Design the rear wall of a welding robot's box mast. It stands between two side plates 188 mm apart and is 857 mm high. Yearly need: 40. The datum is the middle of its lower edge; y runs right, seen from outside, and z up.

Outside it carries:
- a spool hub, 16.6 kg with its wire, centred 66 mm out: four M6 at 45° on an 84 mm circle about z = 147;
- a feeder, 12 kg, centred about 170 mm out: M6 at y = ±65, z = 448 and 495; its tray's lower edge is at z = 413;
- a wire guide: M6 at (-86, 53) and (-58, 43).

Inside, units take M4 at (±60, 345), (±35, 225), (±35, 550), (±35, 655), (-57, 415) and (-23, 415).

Leads pass at (0, 471) through a grommet for a 44 mm hole. Once the mast is closed, nobody can hold a nut behind the wall.

The mast stands on this wall alone: a 20 mm spine from the robot's deck is welded upright to the middle of its inner face, from z = 0 to 192. A crane lifts the whole robot by the mast's top, with a design load of 3200 N, twice its weight, 120 mm in from the wall.

With no access for nuts, every fixing is a thread in the plate itself, and that sets the thickness. At 6 mm an M6 has one diameter of engagement. The screws' loads are small beside that: the feeder's 12 x 9.81 x 0.17 = 20 N m, taken by its two upper screws 82 mm above the tray's edge, pulls each with about 120 N.

The crane needs the 6 mm too. Its 3200 x 0.12 = 384 N m pass from the side plates through the wall into the spine. The spool and feeder hang on the other side and add to that, at twice their weight too, 2 x 9.81 x (16.6 x 0.066 + 12 x 0.17) = 62 N m. Over 192 mm of weld the 446 N m make 6 x 446 000 / 192² = 72.6 N per mm at the ends, half of it to each side. With 84 mm of plate between spine and side plate, that bends the wall with 36.3 x 84 = 3050 N mm per mm of height, even if its outer edges turn freely. S355 yields right through at 355 x 6² / 4 = 3200 N mm per mm; at 5 mm thick it would at 2200.

That leaves little to spare, and the surface yields from 355 x 6² / 6 = 2130 on. A calm lift, at half the design load, makes 1525 and leaves no trace, but a jerk up to the design load can leave a slight bend beside the ends of the weld. After one, the wall must be checked there before the next lift.

The plate is S355, laser-cut as a plain rectangle of 188 x 857 mm, so it fits between the side plates and is welded to them and to the spine. The 44 mm lead hole and the outline get a 0.4 mm chamfer on both faces, because hands and the grommet meet them. The screw holes stay without a chamfer, so that the thin plate keeps its full length of thread.

CAD program (CadQuery, mm):

```python
"""Back plate, lying flat: x is the brief's y, y is the brief's z + 335, and the outer face looks to +z."""

import math
import cadquery as cq

PLATE_BREAK = 0.4
MIDDLE_Y = 35  # the mast's middle in the robot's coordinates, in which GUIDE_AT is given
CABLE_HOLE = 44
PLATE_T = 6
MAST_W = 200
MAST_BOTTOM = 335
MAST_TOP = 1192
TERMINAL_Z, AIR_VALVE_Z, LEAD_HOLE_Z = 680, 560, 806
FUSE_AT = (-40, 750)
FUSE_PITCH = 34
RELAY_Z = 885
CHOPPER_Z = 990
SPOOL_X = 222
SPOOL_Z = 482
SPOOL_W = 100
HUB_PCD = 84
GUIDE_AT = (SPOOL_X + SPOOL_W / 2, -225, 448)
GUIDE_TILT = 19
GUIDE_HOLES = (184, 214)
TRAY_Z = 748


def sind(angle):
    return math.sin(math.radians(angle))


def cosd(angle):
    return math.cos(math.radians(angle))


MAST_CLEAR = MAST_W - 2 * PLATE_T
TRAY_SCREWS = [(y, TRAY_Z + z) for y in (-65, 65) for z in (35, 82)]
GUIDE_SCREWS = [(GUIDE_AT[1] - MIDDLE_Y + s * cosd(GUIDE_TILT), GUIDE_AT[2] - s * sind(GUIDE_TILT)) for s in GUIDE_HOLES]
TERMINAL_SCREWS, BLOCK_HOLES = [(y, TERMINAL_Z) for y in (-60, 60)], [(-35, 0), (35, 0)]
INSIDE_SCREWS = TERMINAL_SCREWS + [(y, z) for z in (AIR_VALVE_Z, RELAY_Z, CHOPPER_Z) for y, _ in BLOCK_HOLES]
FUSE_HOLES = [(s * FUSE_PITCH / 2, 0) for s in (-1, 1)]
INSIDE_SCREWS += [(FUSE_AT[0] + y, FUSE_AT[1]) for y, _ in FUSE_HOLES]

plate = (
    cq.Workplane("XY")
    .center(0, (MAST_BOTTOM + MAST_TOP) / 2)
    .rect(MAST_CLEAR, MAST_TOP - MAST_BOTTOM)
    .extrude(PLATE_T)
    .faces(">Z")
    .workplane(origin=(0, LEAD_HOLE_Z, PLATE_T))
    .hole(CABLE_HOLE)  # leads to the feeder
    .faces("|Z")
    .edges()
    .chamfer(PLATE_BREAK)
)
plate = (
    plate.faces(">Z")
    .workplane(origin=(0, SPOOL_Z, PLATE_T))
    .polarArray(HUB_PCD / 2, 45, 360, 4)
    .hole(6)
    .faces(">Z")
    .workplane(origin=(0, 0, PLATE_T))
    .pushPoints(TRAY_SCREWS + GUIDE_SCREWS)
    .hole(6)
    .faces(">Z")
    .workplane(origin=(0, 0, PLATE_T))
    .pushPoints(INSIDE_SCREWS)
    .hole(4)
)

result = plate
```
